- Joins the front and back halves of a cap sleeve on a robot's torso, over the shoulder.
- Datum: a point on the sleeve's upright axis, in the seam plane; x points outward.
- The sleeve's inside is about 45 mm from the axis at the datum's height, and closes in a dome 50 mm above it. Its skin is 2.8 mm ABS.
- One M4 screw comes through the back half, 10 mm behind the seam, where a line that rises outward at 35° from the axis at the datum's height meets the skin. It stands square to the skin there, about 22° from level.
- Inside the sleeve, a steel crossbar ends 12 mm inboard of the axis, and screw heads on the shoulder end 6 mm below the datum.
- The back half is removable. The same piece goes into the left and right sleeves.
- Load 100 N, from a knock on the sleeve; 400 a year.

Steelwork fills the lower and inner part of the sleeve, so the cleat is an arch that keeps to the dome. It starts level with the datum, 6 mm above the screw heads, and 10 mm inboard of the axis, 2 mm clear of the crossbar's end.

Outside it follows the sleeve's inner surface, with 0.2 mm for adhesive. Inside it is hollowed to a 37 mm radius. That leaves about 7 mm at the side and 13 mm at the crown, and about 11 mm where the screw enters, enough for a 6 mm insert.

It is 34 mm wide, so 17 mm backs each half of the seam. Two 5 mm holes lie 10 mm either side of the seam. Turned half round, the arch fits the other sleeve and uses the other hole.

A double-curved arch at this number suits printing in PETG, on edge, so that the layers run round the arch.

The part in CadQuery (millimetres):

```python
"""Sleeve cleat. An arch bonded into the front of a sleeve; the back is screwed to it. With holes along both edges it serves either side.
It is drawn in its place in the left sleeve: the brief's datum lies at (158, 0, 1166), z points up and -y is the front."""

import math
import cadquery as cq

FRONT, BACK, WHOLE = 1, -1, 0
FACING = cq.Plane.named("XZ")  # parting plane of the sleeve; its normal points forward
SLEEVE = [
    (1086, 9, 9, 9, 2, 2), (1090, 25, 25, 25, 2.1, 2), (1100, 39, 39, 39, 2.2, 2), (1118, 46, 47, 47, 2.3, 2), (1155, 48, 49, 49, 2.3, 2),
    (1186, 45, 46, 46, 2.3, 2), (1206, 36, 35, 35, 2.2, 2), (1216, 22, 21, 21, 2.1, 2), (1219, 8, 8, 8, 2, 2)]
DRESS_WALL = 2.8
BOND = 0.2  # bond line and slip gap behind the skin
REACH = 700  # beyond any skin
SLEEVE_X = 158
SLEEVE_CLEAT, SLEEVE_CLEAT_FROM, SLEEVE_CLEAT_HOLLOW, SLEEVE_SCREW = 34, (148, 1166), 37, (10, 35)  # its screw's place: from the seam, and its elevation as seen from the sleeve's axis; the screw itself stands square to the skin
INSERT_LONG = {3: 4, 4: 6}


def faired(rows, count=600):
    """So many rows at even steps, on the natural cubic spline through the given ones."""
    steps = [math.dist(a[:6], b[:6]) for a, b in zip(rows, rows[1:])]
    knots, columns = [sum(steps[:k]) for k in range(len(rows))], []
    for values in zip(*rows):
        bends = [0.0] * len(rows)
        for _ in range(30):
            for k, (g, h) in enumerate(zip(steps, steps[1:]), 1):
                turn = (values[k + 1] - values[k]) / h - (values[k] - values[k - 1]) / g
                bends[k] = (6 * turn - g * bends[k - 1] - h * bends[k + 1]) / (2 * (g + h))
        column = []
        for i in range(count):
            s = knots[-1] * i / (count - 1)
            k = min(sum(knot <= s for knot in knots), len(steps)) - 1
            t = (s - knots[k]) / steps[k]
            column.append((1 - t) * values[k] + t * values[k + 1] - steps[k] ** 2 * t * (1 - t) * ((2 - t) * bends[k] + (1 + t) * bends[k + 1]) / 6)
        columns.append(column)
    return list(zip(*columns))


def arch(row, side, count=25):
    """Points of one section on one side of the parting plane, from seam to seam."""
    u0, v0, u1, v1, above, below, fullness, draft = row
    a, b, high = cq.Vector(u0, v0, 0), cq.Vector(u1, v1, 0), above if side > 0 else below
    lean, points = math.tan(math.radians(draft)) * high / ((b - a).Length / 2), []
    for k in range(count):
        cos, sin = math.cos(k * math.pi / (count - 1)), math.sin(k * math.pi / (count - 1))
        radius = (abs(cos) ** fullness + abs(sin) ** fullness) ** (-1 / fullness)
        rise = radius * sin
        across = -radius * cos * (1 - lean * rise * (1 - rise) ** 2)
        points.append((a + b) / 2 + (b - a) / 2 * across + cq.Vector(0, 0, side * rise * high))
    return points


def slope(line, k):
    if 0 < k < len(line) - 1:
        return line[k + 1] - line[k - 1]
    return line[1] * 4 - line[0] * 3 - line[2] if k == 0 else line[-1] * 3 - line[-2] * 4 + line[-3]


def inset_arches(rows, side, inset):
    """The sections, moved inward along the surface's normal. The two end sections stay flat."""
    grid, out = [arch(row, side) for row in rows], []
    for i, line in enumerate(grid):
        square, points = cq.Vector(0, 0, 1).cross(line[-1] - line[0]).normalized(), []
        domed = abs(slope([g[len(line) // 2] for g in grid], i).normalized().dot(square)) < 0.5
        for k, p in enumerate(line):
            along = slope([g[k] for g in grid], i)
            q = p - slope(line, k).cross(along).normalized() * (inset * side)
            if i in (0, len(grid) - 1):
                off = (q - p).dot(square)
                q -= square * (off + inset * (1 if i else -1)) if domed else along * (off / along.dot(square))
            points.append(q)
        out.append(points)
    return out


def spline(points):
    return cq.Edge.makeSpline(points, parameters=list(range(len(points))))


def sculpted(rows, side, inset, past, count):
    """A solid lofted through rows: whole, or the half on one side with a drafted skirt that runs past the parting plane."""
    rows = [rows[round(k * (len(rows) - 1) / (count - 1))] for k in range(count)]
    wires = []
    for points, other in zip(inset_arches(rows, side or FRONT, inset), inset_arches(rows, BACK, inset)):
        a, b = (cq.Vector(p.x, p.y, -0.3 * side) for p in (points[0], points[-1]))
        if side:
            out, down = (b - a).normalized() * (past * 0.07), cq.Vector(0, 0, -side * past)
            rim = [b, b + out + down, a - out + down, a]
            closing = [cq.Edge.makeLine(p, q) for p, q in zip(rim, rim[1:])]
        else:
            closing = [spline([b, *other[-2:0:-1], a])]
        wire = cq.Wire.assembleEdges([spline([a, *points[1:-1], b]), *closing])
        wires.append(wire.moved(cq.Location(FACING)))
    return cq.Solid.makeLoft(wires)


def upright(table, x=0):
    return faired([(x - half, z, x + half, z, *rest) for z, half, *rest in table])


def runs_past(inset):
    return 2 + 2.5 * max(inset, 0)


def sleeve_body(side, inset=0):
    return sculpted(upright(SLEEVE, x=SLEEVE_X), side, inset, runs_past(inset) + 0.4, 24)


def spot(body, start, way):
    """The plane that touches a body where a line from start, inside it, leaves it; its normal points out."""
    inside = cq.Edge.makeLine(start, start + way * REACH).intersect(body)
    point = max((v.Center() for v in inside.Vertices()), key=lambda p: p.dot(way))
    face = body.facesIntersectedByLine(start, way, direction="AlongAxis")[-1]
    normal = face.normalAt(point)
    return cq.Plane(origin=point, normal=normal if normal.dot(way) > 0 else -normal)


def bore(place, d, deep=12, above=4):
    """A hole along the normal of a place on the skin."""
    return cq.Workplane(place).workplane(offset=-deep).circle(d / 2).extrude(deep + above)


def insert_hole(place, d, wall):
    return bore(place, d + 1, wall + INSERT_LONG[d] + 6)


LINING = DRESS_WALL + BOND

x, z = SLEEVE_CLEAT_FROM
rise = math.radians(SLEEVE_SCREW[1])
screw = spot(sleeve_body(BACK), cq.Vector(SLEEVE_X, SLEEVE_SCREW[0], z), cq.Vector(math.cos(rise), 0, math.sin(rise)))
hole = insert_hole(screw, 4, LINING)

slab = cq.Workplane(origin=(x, 0, z)).box(REACH, SLEEVE_CLEAT, REACH, centered=(False, True, False))
hollow = cq.Workplane("XZ", origin=(SLEEVE_X, 0, z)).circle(SLEEVE_CLEAT_HOLLOW).extrude(SLEEVE_CLEAT, both=True)

result = (
    cq.Workplane(obj=sleeve_body(WHOLE, LINING))
    .intersect(slab)
    .cut(hollow)
    .cut(hole)
    .cut(hole.mirror("XZ"))
)
```
